Background: a leg of a walking exoskeleton hangs on an upright hinge at the waist. The hinge's axle floats in its blocks, and a cap at each end keeps everything together.

Requirements for the cap:
- It seats on the end of a 14.96 mm axle that has an M8 thread, 16 mm deep.
- It overlaps the end of a round hinge block, 30 mm across, whose bush bore is 17 mm with a 0.3 mm chamfer.
- It carries up to 400 N along the axle, when a helper lifts the frame.
- Clothes and hands pass close by, so nothing may stand out beyond the block or catch.
- Indoor use; 200 a year.

The load is small: 400 N on the ring between 17.6 and 29.6 mm is 400 / 445 = 0.9 MPa. Turned 6061 is ample, and anodising gives it a harder face where the block turns against it.

The diameter of 29.6 mm stays 0.2 mm inside the block all round, so there is no edge to catch. A 2.5 mm chamfer takes off the outer corner.

The screw is countersunk to keep the end flat. An M8 head is 17.9 mm across and its cone goes 4.5 mm deep, so a 6 mm washer leaves 1.5 mm of straight 9 mm hole under it. An M8 × 20 then enters the axle by 14 mm and stays off the bottom of the thread.

CAD program (build123d, mm):

```python
"""End washer."""

from build123d import *

CLEARANCE = {3: 3.4, 4: 4.5, 5: 5.5, 6: 6.6, 8: 9}
SINK = 2.24  # head of an ISO 10642 screw, in diameters
KNUCKLE = 30
WASHER_T = 6


def outline(points, mode=Mode.ADD):
    area = sum(a[0] * b[1] - a[1] * b[0] for a, b in zip(points, [*points[1:], points[0]]))
    Polygon(*(points if area > 0 else points[::-1]), align=None, mode=mode)


def washer_profile(d, t, m, edge):
    """A cap washer for a countersunk screw."""
    return [(CLEARANCE[m] / 2, 0), (d / 2, 0), (d / 2, t - edge), (d / 2 - edge, t), (SINK * m / 2, t), (CLEARANCE[m] / 2, t - (SINK * m - CLEARANCE[m]) / 2)]


END_WASHER = washer_profile(KNUCKLE - 0.4, WASHER_T, 8, 2.5)
profile = END_WASHER

with BuildPart() as piece:
    with BuildSketch(Plane.XZ):
        outline(profile)
    revolve(axis=Axis.Z)

result = piece.part
```
